A welded bracket holds a robot arm on the front of a lunar rover; this is the upright plate that bolts to the rover's wall. From the middle of its lower edge, in mm: the wall has six M8 threads at ±146, at 39, 119 and 199 up. A level aluminium shelf, 10 thick, is welded along the front at the bottom edge. Two upright gussets, 10 thick, are welded on at ±118 and reach 230 up. The arm's cable comes out of the wall 115.5 up on the centre line, through a rubber grommet with a 25 wide lip that stands 2 proud.

Allow for the arm pulling the bracket forward with 420 N m in Earth tests. One is made a year, and mass counts.

The pull pries the plate off the wall about its lower edge. Shared over the three rows, each top screw takes about 750 N. The screws sit outside the gussets, so the plate bends over the 23 mm between: 17 N m on a strip some 60 mm wide. At 10 mm thick that is about 17 MPa, low enough beside a weld. The thickness also matches shelf and gussets, which makes the welds even.

The plate is 340 x 235 mm, 5 mm higher than the gussets for the weld at their top. Each M8 gets a 9 mm hole with 24 mm of plate beyond its centre. The upper corners are rounded to 15 mm.

The cable needs little more than 25 mm, but I open the middle to 130 mm. That lets fingers reach the grommet and saves about 0.35 kg, and the hole stays 48 mm clear of the gussets. It is 6061-T6, laser-cut in one pass.

The model, in CadQuery:

```python
"""Shelf back, drawn lying down: the origin is the middle of its lower edge, on the wall's face; y is up, and z points away from the wall."""

import cadquery as cq

CLEARANCE = {3: 3.4, 4: 4.5, 5: 5.5, 6: 6.6, 8: 9, 10: 11}


class Cartridge:
    """One size of actuator. z = 0 is the seat of the reducer's flange, and the output looks up."""

    def __init__(self, body_depth, out_z, stack, coil):
        self.body_depth = body_depth  # hollow strain wave unit, to its catalogue
        self.out_z = out_z
        self.stack = stack  # frameless motor, to its catalogue
        self.coil = coil

    stack_z = property(lambda c: -c.body_depth - 2 - c.coil - c.stack)
    rear_z = property(lambda c: c.stack_z - c.coil - 1.5 - REAR_WALL)
    hub_z = property(lambda c: c.out_z + HUB_T)


MEDIUM = Cartridge(27.5, 21, 13, 5.5)
REAR_WALL = 8
HUB_T = 11
PLUG_HEIGHT = 22.5
AZIMUTH_FACE = 1229
SHELF_W = 340
SHELF_T = 10
SHELF_Z = 1231
SHELF_TOP = 1466
SHELF_CORNER = 15
SHELF_SCREW_X, SHELF_SCREW_Z = 146, (1270, 1350, 1430)


def both(size):
    return (-size, size)


AZIMUTH_CABLE_Z = AZIMUTH_FACE + MEDIUM.hub_z - MEDIUM.rear_z + PLUG_HEIGHT

SHELF_SEATS = [(x, z - SHELF_Z) for x in both(SHELF_SCREW_X) for z in SHELF_SCREW_Z]


def make_shelf_back():
    return (
        cq.Workplane("XY")
        .box(SHELF_W, SHELF_TOP - SHELF_Z, SHELF_T, centered=(True, False, False))
        .edges("|Z and >Y")
        .fillet(SHELF_CORNER)
        .faces(">Z")
        .workplane(origin=(0, 0, 0))
        .pushPoints(SHELF_SEATS)
        .hole(CLEARANCE[8])
        .faces(">Z")
        .workplane(origin=(0, 0, 0))
        .pushPoints([(0, AZIMUTH_CABLE_Z - SHELF_Z)])
        .hole(130)
    )


result = make_shelf_back()
```
